A robot vacuum looks for stairs with infrared light. This part carries one sensor in a slot through the robot's underside, 11 mm above the floor. Datum: the slot's centre at the underside, z up.

- The slot is 26 x 6.6 with 1 mm corners, opening upward by 0.6° a side.
- A board, 25 x 6 x 1, lies on top at z 12.6. Its emitter and receiver look straight down, 6.6 to either side of the centre.
- Two infrared-clear panes, 10.2 x 4.2 x 1, close the light paths below. They must sit back from the underside, out of reach of scratches.
- A chassis boss with a 1.7 pilot hole stands at (16.2, 0.8), its top at z 11.1.
- No light may pass from emitter to receiver except by way of the floor.
- Dust and splashes from below. 150,000 a year.

Stray light is the main enemy, so the holder is a solid black block with two separate chambers. At least 4 mm of plastic stands between them, and 2.9 mm between the panes' pockets. Black ABS is opaque enough, cheap, and takes glue for the panes and the board.

The block is 0.1 mm smaller than the slot on each side and follows its taper, so it drops in from above and ends flush below. Each pane enters from below into a pocket and stops on a ledge, 0.7 mm wide at its ends. Its face then lies 1 mm inside the underside. Above the ledge the chambers are 8.8 x 3.8 and widen slightly toward the board.

One ear, 1.5 mm thick, lies on the boss and takes a 2.2 mm screw. One is enough, because the slot stops the block from turning. The chambers and pockets all run vertically, so the mould needs no slides. It is gated at one end.

The model, in CadQuery:

```python
"""Cliff holder. Opaque, with a chamber for the emitter and one for the receiver. With its two panes and its board it is one sealed sensor, held by one screw."""

import cadquery as cq

RIB_DRAFT = 0.6
RUN = 0.2
SMALL_CLEAR = 2.4
SMALL_BOSS = 4.6
CLIFF_L = 26
CLIFF_W = 6.6
CLIFF_H = 12.6
PANE, PANE_X, PANE_Z = (10.2, 4.2, 1), 6.6, 1
CLIFF_EAR = (16.2, 0.8)
CLIFF_EAR_T = 1.5


def centred(length, width, radius):
    return cq.Sketch().rect(length, width).vertices().fillet(radius)


def pair(length, width, radius):
    return (
        cq.Sketch()
        .push([(-PANE_X, 0), (PANE_X, 0)])
        .rect(length, width)
        .reset()
        .vertices()
        .fillet(radius)
    )


length, wide, thick = PANE
ear_start = CLIFF_L / 2 - 2

body = (
    cq.Workplane("XY")
    .placeSketch(centred(CLIFF_L - RUN, CLIFF_W - RUN, 1))
    .extrude(CLIFF_H, taper=-RIB_DRAFT)
)
ear = (
    cq.Workplane("XY", origin=(0, 0, CLIFF_H - CLIFF_EAR_T))
    .center((ear_start + CLIFF_EAR[0]) / 2, CLIFF_EAR[1])
    .slot2D(CLIFF_EAR[0] - ear_start + SMALL_BOSS, SMALL_BOSS)
    .extrude(CLIFF_EAR_T)
)
panes = (
    cq.Workplane("XY")
    .placeSketch(pair(length + 0.1, wide + 0.1, 0.5))
    .extrude(PANE_Z + thick)
)
chambers = (
    cq.Workplane("XY", origin=(0, 0, PANE_Z + thick))
    .placeSketch(pair(length - 1.4, wide - 0.4, 0.5))
    .extrude(CLIFF_H - PANE_Z - thick, taper=-RIB_DRAFT)
)
screw_hole = (
    cq.Workplane("XY", origin=(0, 0, CLIFF_H - CLIFF_EAR_T))
    .moveTo(*CLIFF_EAR)
    .circle(SMALL_CLEAR / 2)
    .extrude(CLIFF_EAR_T)
)

result = body.union(ear).cut(panes).cut(chambers).cut(screw_hole)
```
